Design the frame of a permanent-magnet chuck, between a steel plate below and the brazed work plate above. It must not carry flux between them. Coolant outside, grease inside. 200 a year.

Datum: the middle of its underside; the plates are 32.3 apart. A magnet pack 123.7 long in y, its upright corners rounded to 6 mm, centred on y = -5, slides between x = -57.6 and 65.0, guided at its ends. The upper plate has M4 threads at x = ±70.4, y = ±23 and ±60, for M4 x 30 screws from below. The lower plate's M5 screws enter 10 mm at (±70.4, ±45). Dowels, 5 m6 x 45, stand out of both faces at (±70.4, 0).

At x = 45, z = 16.15 a 22.275 mm bushing is pressed in from the rear; its 27 mm flange seats at y = 72.8. An M6 stop screw enters from the left at y = 34, z = 16.15. A strap moves at x = 76.2 on the right. The front carries a nameplate on two drive screws, 59.6 apart, taking 1.7 holes.

Aluminium keeps the flux out of the lower plate. Cut from solid, about 69% of the block would go as chips from the cavity, so the frame is sand-cast in A356, heat-treated, machined on the fits and painted elsewhere.

The front and rear walls have 1° of draft. The sides are milled to 151 mm, which clears the strap by 0.7. The cavity is 125.5 × 124 mm with 5.5 mm corners, and its long walls guide the pack with 0.15 mm at each end. The rear wall is 17.8 mm thick at the top to give the bushing a 15.8 mm bore, with a spot face for its flange. The front wall is 7.8.

The M4 heads sit in counterbores 8.3 deep, which leaves 6 mm of screw in the upper plate. The dowel holes are reamed to 4.98, so they grip; the M5 holes are tapped 12 deep.

The part in FreeCAD (millimetres):

```python
"""Housing."""

import math

import FreeCAD as App
import Part
from FreeCAD import Vector

INCH = 25.4
M5 = (5, 0.8, 4.2)
M6 = (6, 1, 5)
M4_CLEAR = 4.5
M4_CBORE = 7.5
PILOT = 2.5  # a tap drill goes this much deeper than its thread
HOUSING_W, HOUSING_L, HOUSING_H, HOUSING_R = 151, 149.6, 32.3, 2
DRAFT = 1  # on the cast front and rear walls
CAVITY_LEFT, CAVITY_RIGHT, CAVITY_Y, CAVITY_W, CAVITY_R = -60, 65.5, -5, 124, 5.5  # the rear wall is thick for the bushing
CAVITY_REAR = CAVITY_Y + CAVITY_W / 2
WALL_SCREW_X, TOP_SCREW_Y, CHUCK_SCREW_Y = 70.4, (-60, -23, 23, 60), (-45, 45)
TOP_GRIP = 24
CHUCK_TAP = 12
DOWEL_D = 5
DOWEL_SEAT = DOWEL_D - 0.02
DRIVE_X = 45
DRIVE_Z = HOUSING_H / 2
SPOT_Y = 72.8
SPOT_D = 28
BUSH_D = 7 / 8 * INCH
STOP_Y = 34
LABEL_X = 4.2
LABEL_HOLES = (-29.8, 29.8)
DRIVE_SCREW_HOLE, DRIVE_SCREW_DEPTH = 1.7, 5.5  # for a no. 0 type U drive screw
TOP_SCREWS = [(x, y) for x in (-WALL_SCREW_X, WALL_SCREW_X) for y in TOP_SCREW_Y]
CHUCK_SCREWS = [(x, y) for x in (-WALL_SCREW_X, WALL_SCREW_X) for y in CHUCK_SCREW_Y]
DOWELS = [(-WALL_SCREW_X, 0), (WALL_SCREW_X, 0)]


def rounded_box(width, length, radius, corner):
    """A box as high as the housing, with its upright edges rounded."""
    box = Part.makeBox(width, length, HOUSING_H, corner)
    upright = [e for e in box.Edges if abs(e.tangentAt(e.FirstParameter).z) > 0.99]
    return box.makeFillet(radius, upright)


def drilled(body, points, diameter, depth):
    """A flat-bottomed hole at each point of the underside."""
    for x, y in points:
        body = body.cut(Part.makeCylinder(diameter / 2, depth, Vector(x, y, 0)))
    return body


def tapped(body, points, thread, depth):
    """A blind tapped hole at each point of the underside."""
    for diameter, deep in ((thread[0], depth), (thread[2], depth + PILOT)):
        body = drilled(body, points, diameter, deep)
    return body


LABEL = App.Placement(
    Vector(LABEL_X, -HOUSING_L / 2, HOUSING_H), App.Rotation(Vector(1, 0, 0), 90 + DRAFT)
) * App.Placement(Vector(0, -HOUSING_H / 2, 0), App.Rotation())

# the housing's milled inside
cavity = rounded_box(
    CAVITY_RIGHT - CAVITY_LEFT, CAVITY_W, CAVITY_R, Vector(CAVITY_LEFT, CAVITY_Y - CAVITY_W / 2, 0)
)

# the drafted walls are narrowest at the underside
floor_y = HOUSING_L / 2 - HOUSING_H * math.tan(math.radians(DRAFT))
profile = [(-floor_y, 0), (floor_y, 0), (HOUSING_L / 2, HOUSING_H), (-HOUSING_L / 2, HOUSING_H), (-floor_y, 0)]
drafted = Part.Face(Part.makePolygon([Vector(-HOUSING_W, y, z) for y, z in profile])).extrude(
    Vector(2 * HOUSING_W, 0, 0)
)

housing = rounded_box(HOUSING_W, HOUSING_L, HOUSING_R, Vector(-HOUSING_W / 2, -HOUSING_L / 2, 0))
housing = housing.common(drafted).cut(cavity)

spot = Vector(DRIVE_X, SPOT_Y, DRIVE_Z)
housing = housing.cut(Part.makeCylinder(BUSH_D / 2, SPOT_Y - CAVITY_REAR, spot, Vector(0, -1, 0)))
housing = housing.cut(Part.makeCylinder(SPOT_D / 2, 5, spot, Vector(0, 1, 0)))
housing = housing.cut(
    Part.makeCylinder(M6[0] / 2, HOUSING_W / 4, Vector(-HOUSING_W / 2, STOP_Y, DRIVE_Z), Vector(1, 0, 0))
)

housing = drilled(housing, DOWELS, DOWEL_SEAT, HOUSING_H)
housing = drilled(housing, TOP_SCREWS, M4_CLEAR, HOUSING_H)
housing = drilled(housing, TOP_SCREWS, M4_CBORE, HOUSING_H - TOP_GRIP)
housing = tapped(housing, CHUCK_SCREWS, M5, CHUCK_TAP)

inward = LABEL.Rotation.multVec(Vector(0, 0, -1))
for x in LABEL_HOLES:
    start = LABEL.multVec(Vector(x, 0, 0))
    housing = housing.cut(Part.makeCylinder(DRIVE_SCREW_HOLE / 2, DRIVE_SCREW_DEPTH, start, inward))

result = housing
Part.show(result)
```
